- Lever in a rock-gripping claw. Its top is pushed outward, and a sprung toe on the same pivot drags a pad inward.
- Datum: pivot at the origin, x outward, z up, y along the pivot.
- The pivot is a 6 mm sleeve, pressed into one side of the finger. The supporting fork is 18.5 mm wide.
- A toggle, 12.5 mm wide with an 8 mm round end, pushes on a 4 mm pin at z = 34. It comes from the −x side and adds up to 17 N sideways.
- The toe is 12.5 mm wide and 8 mm in radius. Its tail ends at z = 13, and at rest its outer face leans on the finger at x = 2.5.
- The toe's spring has a 2.2 mm wire leg from (x, z) = (−2.3, 14.2) to (−0.3, 24.5). It pushes the finger toward −x with up to 1250 N mm about the pivot.
- The toe may yield 14.5°. Its heel, 15.7 mm wide with its top at z = −8.5, must then meet the finger.
- Sand must fall through. 27 a year.

Toe and toggle both sit inside the finger, so it has two 2.5 mm cheeks, 13 mm apart and 18 mm over all. That leaves 0.25 mm of play on each side of toe, toggle and fork. Sintered PA12 forms the enclosed middle in one piece, and the 6 mm and 4 mm eyes are then reamed in line.

Between z = 14.4 and 28.7 the cheeks join in a closed box round the spring's leg. Its sloping inner wall takes the leg's push. Two separate cheeks would rack under the toggle's side thrust, and the box ties them together. The channel through it is 8 mm wide and open at both ends, so sand falls out.

A cross bar at x = 2.5 gives the toe's tail its rest and overlaps it by 4 mm. The cheeks end at z = −7.5, a height worked out so that the heel meets them after 14.5° of yield.

CAD program (build123d, mm):

```python
"""Finger."""

from functools import cache
from math import cos, radians, sin, tan
from build123d import *

FOOT_SOLE = -59
FOOT_PLATE = 3
FOOT_UNDER = FOOT_SOLE - FOOT_PLATE
POST_LENGTH = 55
FRAME_TOP = FOOT_UNDER - POST_LENGTH
FRAME_THICK = 8
FRAME_BOTTOM = FRAME_TOP - FRAME_THICK
PIN_D = 4
SIDE_PLAY = 0.25
FINGER_WIDTH = 18
FINGER_DEPTH = 10
FINGER_CHEEK = 2.5
FINGER_PIVOT_Z, FINGER_TOP_Z = FRAME_BOTTOM + FRAME_THICK / 2, -87
FINGER_SLOT = FINGER_WIDTH - 2 * FINGER_CHEEK
SPRING_WIRE = 2.2
SPRING_D = 10
SPRING_TILT = 11
TOE_POCKET = (12.4, 7.5)
TOE_TAIL = (5, 13)
TOE_YIELD = 14.5
FINGER_WEB, FINGER_BAR = (13.5, 28), 4  # the web's ends along the spring's leg; how far the cross bar laps the toe's tails
PIVOT_D = 6
PAD_SOLE = -157
PAD_HEIGHT = 19
PAD_EAR_HEIGHT = 8.5
HEEL_Z = PAD_SOLE + PAD_HEIGHT - FINGER_PIVOT_Z


def spring_leg(side, along, inward=0):
    """A point (x, z) on the upper (1) or lower (-1) leg of a finger spring, so far inward of the wire's centre."""
    r, tilt = SPRING_D / 2 + inward, radians(SPRING_TILT)
    return along * sin(tilt) - r * cos(tilt), side * (along * cos(tilt) + r * sin(tilt))


@cache
def make_finger():
    """A lever about its origin. The toggle pushes its top out, and its web takes the toe along by the spring's upper leg.
    Round that leg it is a closed box, which ties the cheeks together against the toggle's side thrust.
    The toe's tails rest on the cross bar; when the toe has yielded fully, its heel meets the ends of the cheeks."""
    top, half, bend = FINGER_TOP_Z - FINGER_PIVOT_Z, FINGER_DEPTH / 2, radians(TOE_YIELD)
    end = (HEEL_Z + PAD_EAR_HEIGHT) / cos(bend) + half * tan(bend)
    low, high = (spring_leg(1, along, SPRING_WIRE / 2) for along in FINGER_WEB)
    with BuildPart() as finger:
        with BuildSketch(Plane.XZ):
            with Locations((0, end)):
                Rectangle(FINGER_DEPTH, top - end, align=(Align.CENTER, Align.MIN))
            with Locations((0, top)):
                Circle(half)
                Circle(PIN_D / 2, mode=Mode.SUBTRACT)
            Circle(PIVOT_D / 2, mode=Mode.SUBTRACT)
        extrude(amount=FINGER_WIDTH / 2, both=True)
        with BuildSketch(Plane.XZ):  # all between the cheeks but box and cross bar
            Rectangle(2 * FINGER_DEPTH, 3 * top)
            with Locations((0, low[1])):
                Rectangle(FINGER_DEPTH, high[1] - low[1], align=(Align.CENTER, Align.MIN), mode=Mode.SUBTRACT)
            with Locations((TOE_TAIL[0] / 2, TOE_TAIL[1])):
                Rectangle(half, 2 * FINGER_BAR, align=(Align.MIN, Align.CENTER), mode=Mode.SUBTRACT)
        extrude(amount=FINGER_SLOT / 2, both=True, mode=Mode.SUBTRACT)
        with BuildSketch(Plane.XZ):  # the leg's channel, open at both ends to let sand through
            Polygon(low, (TOE_TAIL[0] / 2, low[1]), (TOE_TAIL[0] / 2, high[1]), high, align=None)
        extrude(amount=TOE_POCKET[1] / 2 + SIDE_PLAY, both=True, mode=Mode.SUBTRACT)
    return finger.part


result = make_finger()
```
